We need the fixed axle on which one main gear of a hand-cranked wooden automaton turns, at up to 21 rpm. All distances run outward from the end face of a brass sleeve, 6 mm across, that is fixed in the frame.

- The sleeve has a 3.00 mm H7 bore, 8 mm long. A second, identical axle enters from its far end.
- The gear's acetal bush starts at the sleeve's face and is 4.7 mm long. Its bore is reamed to 4.5 mm and closes by 0.04 to 0.1 mm when fitted.
- Beyond the bush, the gear's own bore is 7.5 mm and ends at 6 mm.
- A lever sweeps across at 6.3 mm.

The axle must keep the gear on, with 0.2 to 0.4 mm of end play. Allow for 5.6 N across the axis at 8.4 mm, plus 2.8 N at 4 mm. It works dry, indoors. Make 120 a year.

The gear has to be retained without anything reaching the lever at 6.3 mm. So the axle carries its own head, 6 mm across and 1 mm thick, sunk in the gear's 7.5 mm bore and ending at 6 mm.

The journal is 4.35 mm, which leaves 0.05 to 0.11 mm of play in the closed bush. It is 5 mm long against the bush's 4.7 mm, so the end play is 0.3 mm and is set by turned lengths alone.

The spigot is 3.03 mm, nominally 0.03 mm tight in the sleeve. It is 3.5 mm long, so two of them leave 1 mm between their tips and the shoulders seat first. At the shoulder the loads add up to 5.6 x 8.4 + 2.8 x 4 = 58 N mm, or 21 MPa in the spigot.

Free-cutting brass runs dry on acetal, and spigot, journal and head are turned in one chucking, so they are concentric. The spigot's tip has a 0.3 mm lead-in.

The model, in CadQuery:

```python
"""Stub axle. The origin is the shoulder that stops on the sleeve; the spigot points along +z."""

import cadquery as cq

RUN = 0.15  # brass journal in an acetal bush; pressing the bush in takes 0.04 to 0.1 of it
BRASS_PRESS = 0.03  # spigot finish-turned to 3.03 h7, in a bore reamed to 3 H7: 0.008 to 0.03 tight
LEAD = 0.3
PIN_D = 3
BORE_D = 4.5
JOURNAL_D = BORE_D - RUN
HEAD_D = 6
GEAR_T = 4
GEAR_X = 6  # inner faces of the wooden gears; this and SLEEVE_X, the sleeve's end face, run from the middle of the sleeve
SLEEVE_X = 4
STUB_HEAD_T, STUB_SPIGOT_L = 1, 3.5
STUB_JOURNAL_L = GEAR_X + GEAR_T - STUB_HEAD_T - SLEEVE_X

stub = (
    cq.Workplane("XY")
    .circle((PIN_D + BRASS_PRESS) / 2)
    .extrude(STUB_SPIGOT_L)
    .union(cq.Workplane("XY").circle(JOURNAL_D / 2).extrude(-STUB_JOURNAL_L))
    .union(cq.Workplane("XY", origin=(0, 0, -STUB_JOURNAL_L)).circle(HEAD_D / 2).extrude(-STUB_HEAD_T))
    .faces("<Z or >Z")
    .edges()
    .chamfer(LEAD)
)

result = stub
```
